At the low end of a magnetic chip conveyor, something must stop wet chips and steel parts from leaving the level infeed backward, and cover the bed between there and its tail edge. From that edge, two side guides begin at 128.3, with working faces 222.2 apart and tops 25 above the bed; the bed is 279.4 wide, and its M6 screws in this area stand at 12 (on the centre line and 80 to each side) and at 33 and 105 (128.6 to each side). The machine's chute, with a mouth 240 long, hangs 45 above the bed and needs that length free before the infeed ends at 419; a hand may push on the part with 200 N, magnets pass below, and the yearly number is 150.

Stopping the work and covering the bed can be one bent sheet: a flat foot with a rail turned up at its front. I make it of 2.5 mm stainless 304, laser cut and bent once. Coolant doesn't rust it, and the magnets below don't magnetise it as they would mild steel.

The rail's front face is at 133, so its ends stand between the side guides with 0.5 to spare on each side and close the corners. That leaves 286 of infeed for the 240 mouth. It is 25 high like the guides, and stays 20 below the chute.

The foot is as wide as the bed for 126.5, then is notched to the rail's 221.2, so the bend clears the guides. Seven 7 holes share the bed's own screws.

If 200 N pushes the rail's top and only 100 of its width resists, the stress is 200 x 22.5 / (100 x 2.5² / 6) = 43 MPa.

The part in FreeCAD (millimetres):

```python
"""Tail cover. The tail rail, on a foot that shields the bed behind the infeed."""

from math import cos, radians, sin

import FreeCAD as App
import Part
from FreeCAD import Vector

SIDES = -1, 1
BED_W, BED_T = 279.4, 2.5
BOLT_HOLE = 7
TAIL_BOLT_X, TAIL_BOLT_YS = 12, (-80, 0, 80)
WORK_W = 222.2
GUIDE_H = 25
TAIL_RAIL_X, TAIL_RAIL_W, COVER_L = 133, WORK_W - 1, 126.5
BODY_W = 235


def folded(x, z, t, y):
    """The section of a sheet t thick, bent up at its far end to an inside radius of t."""
    bend_x, bend_z = x - 2 * t, 2 * t

    def on_bend(r):
        a = radians(45)
        return Vector(bend_x + r * sin(a), y, bend_z - r * cos(a))

    a, b = Vector(0, y, 0), Vector(bend_x, y, 0)
    c, d = Vector(x, y, bend_z), Vector(x, y, z)
    e, f = Vector(x - t, y, z), Vector(x - t, y, bend_z)
    g, h = Vector(bend_x, y, t), Vector(0, y, t)
    return Part.Face(Part.Wire([
        Part.LineSegment(a, b).toShape(),
        Part.Arc(b, on_bend(2 * t), c).toShape(),
        Part.LineSegment(c, d).toShape(),
        Part.LineSegment(d, e).toShape(),
        Part.LineSegment(e, f).toShape(),
        Part.Arc(f, on_bend(t), g).toShape(),
        Part.LineSegment(g, h).toShape(),
        Part.LineSegment(h, a).toShape(),
    ]))


WALL_Y = BODY_W / 2
FLANGE_W = (BED_W - BODY_W) / 2
BOLT_Y = WALL_Y + FLANGE_W / 2
COVER_SS = [33, 105]
SIDE_BOLTS = [(s, side * BOLT_Y) for s in COVER_SS for side in SIDES]
TAIL_BOLTS = [(TAIL_BOLT_X, y) for y in TAIL_BOLT_YS]

rail = folded(TAIL_RAIL_X, GUIDE_H, BED_T, -TAIL_RAIL_W / 2).extrude(Vector(0, TAIL_RAIL_W, 0))
foot = Part.makeBox(COVER_L, BED_W, BED_T, Vector(0, -BED_W / 2, 0))
cover = rail.fuse(foot).removeSplitter()
holes = [Part.makeCylinder(BOLT_HOLE / 2, BED_T + 2, Vector(x, y, -1)) for x, y in TAIL_BOLTS + SIDE_BOLTS]
cover = cover.cut(holes)

result = cover
Part.show(result)
```
